A water cannon turns on two swivels. In each, pressurised water passes through a hollow stainless spigot, 87.96 mm outside, that turns inside an aluminium housing. A ring between them must hold the seals. Datum: the housing's flange face, inward.

- Housing bore 120.4 mm to a depth of 8 mm, then 119 mm to 13.5 mm, then a shoulder.
- A nut on the spigot turns from 14 mm inward.
- The mating flange has a 102 mm recess, 4 mm deep, with a 3 mm O-ring in its bottom.
- Two 3 mm O-rings run on the spigot; a 2 mm one seals in the 119 mm bore.
- Leakage past the first running seal must drain by two 3 mm holes in the housing, 6 mm deep and 90° apart, before it reaches the gearing.
- 16 bar, slow turning through 180° at most, dirty water.
- Seals must be replaceable without opening the gearing.
- 80 a year.

The seals wear, so they sit in a loose ring that draws out once the flange is parted. It is turned from 6061 and black anodised against dirty water. Pressure pushes it inward on to the housing's shoulders, so it needs no screws.

The bore is 88.2 mm, 0.12 mm clear of the spigot all round. Two grooves, centred 2.2 and 9.8 mm deep, squeeze the 3 mm O-rings to 2.57 mm, about 14%, which seals without much drag. Between them two 2 mm holes lead out to a ring groove that faces the housing's drain holes, so the ring may sit at any angle.

The outside has two diameters to match the housing. The 2 mm O-ring sits on the smaller one and passes the drain holes in the wider bore without touching their edges. A lip of 101.9 mm stands 1.7 mm proud, centres the mating flange and presses on its O-ring. The ring ends 0.5 mm short of the turning nut.

Two screws draw the ring out. Its face lies flush in the housing, and the lip alone would offer only 1.7 mm of smooth edge against the grip of three O-rings. So that face has two M4 holes, 8 mm deep, opposite each other on a 109 mm circle and 45° from the 2 mm holes. They are blind and lie outside the flange's O-ring, so they open no way for water.

The part in build123d (millimetres):

```python
"""Seal carrier. Two water seals, with a drained gap between them, run on the stainless spigot. It draws out when the flange is parted."""

import math
from build123d import *

def polar(r, angle, centre=(0, 0)):
    return centre[0] + r * math.cos(math.radians(angle)), centre[1] + r * math.sin(math.radians(angle))


CLEAR = {3: 3.4, 4: 4.5, 5: 5.5, 6: 6.6, 8: 9, 10: 11, 12: 13.5, 16: 17.5, 20: 22}  # ISO 273 medium
SINK = 2.24  # head of an ISO 10642 screw, in diameters
SEAL_LAND = 43.98
PILOT_D = 102
PILOT_H = 1.7
SWIVEL_BEARING = (46, 59)
HOUSING_BORES = [(60.2, 8), (59.5, 13.5), (58.5, 42), (53, SWIVEL_BEARING[0])]  # radius and depth from the flange face: the seal carrier's two steps, the wheel's room, the bearing's shoulder
WATER_SEALS = (2.2, 9.8)
SEAL_GROOVE = (46.55, 3.8)
CARRIER_SEAL_Z = 10.75
WEEP_Z = 6
WEEPS = (90, 180)
PULL_HOLES = [polar(54.5, angle) for angle in (45, 225)]  # M4, for two screws that draw the carrier out
DOWN = (Align.CENTER, Align.CENTER, Align.MAX)
CUT = Mode.SUBTRACT


def route(corners, closed=False):
    """A wire through corners (x, y) or (x, y, r): r > 0 rounds the corner, r < 0 chamfers it."""
    points, ends, edges = [Vector(c[0], c[1]) for c in corners], [], []
    for k, p in enumerate(points):
        r = corners[k][2] if len(corners[k]) > 2 else 0
        back, on = (points[k - 1] - p).normalized(), (points[(k + 1) % len(points)] - p).normalized()
        half = math.acos(max(-1, back.dot(on))) / 2
        leg = r / math.tan(half) if r > 0 else -r
        ends.append((p + back * leg, p + on * leg))
        if k and (ends[k - 1][1] - ends[k][0]).length > 1e-6:
            edges.append(Edge.make_line(ends[k - 1][1], ends[k][0]))
        if r > 0:
            edges.append(Edge.make_three_point_arc(ends[k][0], p + (back + on).normalized() * (r / math.sin(half) - r), ends[k][1]))
        elif r < 0:
            edges.append(Edge.make_line(*ends[k]))
    if closed and (ends[-1][1] - ends[0][0]).length > 1e-6:
        edges.append(Edge.make_line(ends[-1][1], ends[0][0]))
    return Wire(edges)


def outline(*corners):
    """The face inside a closed route."""
    area = sum(a[0] * b[1] - a[1] * b[0] for a, b in zip(corners, corners[1:] + corners[:1]))
    face = Face(route(corners if area > 0 else corners[::-1], closed=True))
    return face if face.normal_at().Z > 0 else -face


def half_section(*corners):
    """The half section (radius, z) of a round piece."""
    return Plane.XZ * outline(*corners)


def drill(face, spots, d, depth, sunk=False):
    """Holes into the piece that is open, from a plane that looks out of it; sunk: clearance and seat for a countersunk screw of size d."""
    with Locations(face), Locations(*spots):
        Cylinder((CLEAR[d] if sunk else d) / 2, depth, align=DOWN, mode=CUT)
        if sunk:
            Cone(0, SINK * d / 2, SINK * d / 2, align=DOWN, mode=CUT)


def facing(point, way, x=None):
    """A plane at the point that looks along the way."""
    return Plane(point, x_dir=x or ((0, 1, 0) if abs(Vector(way).normalized().X) > 0.9 else Vector(1, 0, 0) - Vector(way).normalized() * Vector(way).normalized().X), z_dir=way)


def radial(r, angle, z):
    """A plane on a round face about z that looks outward; its x runs along z."""
    return facing((*polar(r, angle), z), (*polar(1, angle), 0), (0, 0, 1))


(wide, step_z), (narrow, top), (groove, long), bore, pilot = *HOUSING_BORES[:2], SEAL_GROOVE, SEAL_LAND + 0.12, PILOT_D / 2 - 0.05
wide, narrow = wide - 0.05, narrow - 0.05
grooves = [corner for z in WATER_SEALS[::-1] for corner in ((bore, z + long / 2), (groove, z + long / 2), (groove, z - long / 2), (bore, z - long / 2))]
with BuildPart() as carrier:
    revolve(half_section((bore, -PILOT_H, -0.3), (pilot, -PILOT_H, -0.4), (pilot, 0), (wide, 0), (wide, WEEP_Z - 1.5), (wide - 2, WEEP_Z - 1.5), (wide - 2, WEEP_Z + 1), (wide, WEEP_Z + 1), (wide, step_z), (narrow, step_z),
                         (narrow, CARRIER_SEAL_Z - 1.35), (narrow - 1.55, CARRIER_SEAL_Z - 1.35), (narrow - 1.55, CARRIER_SEAL_Z + 1.35), (narrow, CARRIER_SEAL_Z + 1.35), (narrow, top, -0.5), (bore, top, -0.5), *grooves), Axis.Z)
    for angle in WEEPS:
        drill(radial(wide, angle, WEEP_Z - 0.25), [(0, 0)], 2, wide - bore + 0.5)
    drill(facing((0, 0, 0), (0, 0, -1)), [(x, -y) for x, y in PULL_HOLES], 4, 8)

result = carrier.part
```
